A fitter needs a hand grip at each end of a crane-lifted switchgear box, to steady and turn it with up to 400 N while it hangs. The grip swings in two saddles on the end plate, each a channel 8 mm wide and 8 mm deep from the plate and 26 mm long, lying on one line with their inner ends 130 mm apart; when let go it must fold down over a case 62 mm wide that stands 26 mm off the plate between them, and it must leave room for a gloved hand. Rain and frost reach it all its life, and the works needs 1200 a year.

One piece of round rod can be grip, legs and pivots at once, so this is 7 mm S355 rod, bent and powder coated. In the 8 mm channels it keeps 0.5 mm of play all round.

The legs stand 112 mm apart, which leaves 105 mm for a glove and clears the 62 mm case. They drop 56 mm from the pivot line to the grip. The tips turn outward and end 178 mm apart, inside the saddles' outer ends, so once the saddles are fixed over them the bail is captive without pins or clips.

All four bends share one centre-line radius of 11 mm, so one tool makes them. With 400 N spread over an 80 mm hand, the middle sees 200 N × (65 − 20) mm = 9 N m. On 33.7 mm³ that is 267 MPa, below the 355 MPa yield; a mild steel S235 rod would start to yield.

The part in CadQuery (millimetres):

```python
"""Bail."""

import cadquery as cq

BAIL_WIRE = 7
BAIL_W = 112
BAIL_DROP = 56
BAIL_BEND = 11
BAIL_LUG_Y = 78
BAIL_LUG_L = 26
BAIL_END = BAIL_LUG_Y + BAIL_LUG_L / 2 - 2

path = (
    cq.Workplane("YZ")
    .moveTo(BAIL_END, 0)
    .lineTo(BAIL_W / 2 + BAIL_BEND, 0)
    .tangentArcPoint((BAIL_W / 2, -BAIL_BEND), relative=False)
    .lineTo(BAIL_W / 2, -BAIL_DROP + BAIL_BEND)
    .tangentArcPoint((BAIL_W / 2 - BAIL_BEND, -BAIL_DROP), relative=False)
    .lineTo(-BAIL_W / 2 + BAIL_BEND, -BAIL_DROP)
    .tangentArcPoint((-BAIL_W / 2, -BAIL_DROP + BAIL_BEND), relative=False)
    .lineTo(-BAIL_W / 2, -BAIL_BEND)
    .tangentArcPoint((-BAIL_W / 2 - BAIL_BEND, 0), relative=False)
    .lineTo(-BAIL_END, 0)
)
bail = cq.Workplane("XZ", origin=(0, BAIL_END, 0)).circle(BAIL_WIRE / 2).sweep(path)

result = bail
```
